- Holds the upper end of a suspension guide rod, and gives the moving carrier room to rise round that rod.
- Datum: the face on which the top of the spring bears, on the rod's axis, z up.
- Spring: 42 mm outside, 3 mm wire.
- Mounting plate: 6 mm steel, its underside at z = -2, with a hole of 42.5 mm.
- The carrier's round tower, 34 mm in diameter, rises to z = 22, where it meets a 3 mm buffer that sits on the rod above it.
- Rod: 16 mm, shoulder at z = 24.5, then a spigot 11.95 mm in diameter and 6 mm long, the last 1 mm of it chamfered. The frame's height can be out by 1 mm, and the rod must never be jammed endwise.
- Deck parts begin at z = 32.5.
- Loads: 530 N upward, through spring and buffer together, about 180 N sideways from the rod.
- 240 needed each year.

Everything here is round about one axis, so the cap is turned from bar. S235 suits the weld to the plate.

The bore is 36 mm, 1 mm clear of the tower all round, and 25 mm deep: 22 for the tower plus 3 for the buffer. A 5 mm roof brings the top to 30 mm, 2.5 under the deck. The outside is 45 mm, which leaves a 4.5 mm wall. Below it a nose of 42.2 mm enters the plate for 4 mm, and the shoulder sits on the plate's top.

If the frame comes out 1 mm low, the rod's shoulder would meet the ceiling. A relief 18 mm wide and 1 mm deep gives it somewhere to go. That leaves 4 mm of socket. If the frame comes out 1 mm high, the spigot's full diameter still fills 2.5 mm of it: 180 / (12 x 2.5) = 6 MPa. The 12 mm socket is reamed after welding, so heat can't pull it out of line.

The model, in CadQuery:

```python
"""Rod cap. Welded into the top plate; it holds a rod's upper end above the tower's travel. Origin: the face on which the spring bears."""

import cadquery as cq

LEAD_IN = 0.5
WHEEL_D = 150
AXLE_Z = WHEEL_D / 2
RAIL_TOP = 155
TRAVEL = 15
ROD_SPIGOT = 12
BUSHING_L = 37
BUSHING_PITCH = 55
TOWER_D = 34
TOWER_LIP = 1.5
RETAINER_AT = 3.5
SPRING_D = 42
BUMP_T = 3
TOP_PLATE_T = 6
CAP_D, CAP_BORE, CAP_ROOF, CAP_SEAT, CAP_PLAY = 45, TOWER_D + 2, 5, SPRING_D + 0.5, 0.3  # each tower rises into a cap on the top plate
CAP_RELIEF_D, CAP_RELIEF = 18, 1  # in a cap's ceiling, for the rod's shoulder
SPRING_RECESS = 2  # under a cap, the plate's hole centres the spring
ARM_LOW = -8
BUSHING_SEAT_L = RETAINER_AT + BUSHING_PITCH + BUSHING_L
TOWER_TOP = ARM_LOW + BUSHING_SEAT_L + TOWER_LIP
SPRING_TOP, CAP_CEILING = RAIL_TOP + SPRING_RECESS, AXLE_Z + TOWER_TOP + TRAVEL + BUMP_T

CAP_DEPTH, CAP_NOSE_R, CAP_NOSE_L = CAP_CEILING - SPRING_TOP, (CAP_SEAT - CAP_PLAY) / 2, TOP_PLATE_T - SPRING_RECESS
CAP_H = CAP_DEPTH + CAP_ROOF
CAP_OUTSIDE = [  # (radius, z), from the nose that enters the top plate
    (CAP_NOSE_R - LEAD_IN, 0), (CAP_NOSE_R, LEAD_IN), (CAP_NOSE_R, CAP_NOSE_L), (CAP_D / 2, CAP_NOSE_L)]
CAP_INSIDE = [(CAP_BORE / 2 + LEAD_IN, 0), (CAP_BORE / 2, LEAD_IN), (CAP_BORE / 2, CAP_DEPTH)]
CAP_RIM = [(CAP_D / 2 - LEAD_IN, CAP_H), (CAP_D / 2, CAP_H - LEAD_IN)]

relief = cq.Workplane("XY", origin=(0, 0, CAP_DEPTH)).circle(CAP_RELIEF_D / 2).extrude(CAP_RELIEF)

rod_cap = (
    cq.Workplane("XZ")
    .polyline([(0, CAP_DEPTH), *CAP_INSIDE[::-1], *CAP_OUTSIDE, *CAP_RIM[::-1], (0, CAP_H)])
    .close()
    .revolve(360, (0, 0), (0, 1))
    .cut(relief)
    .faces(">Z")
    .workplane(origin=(0, 0, CAP_H))
    .hole(ROD_SPIGOT)  # H7, reamed after welding
)

result = rod_cap
```
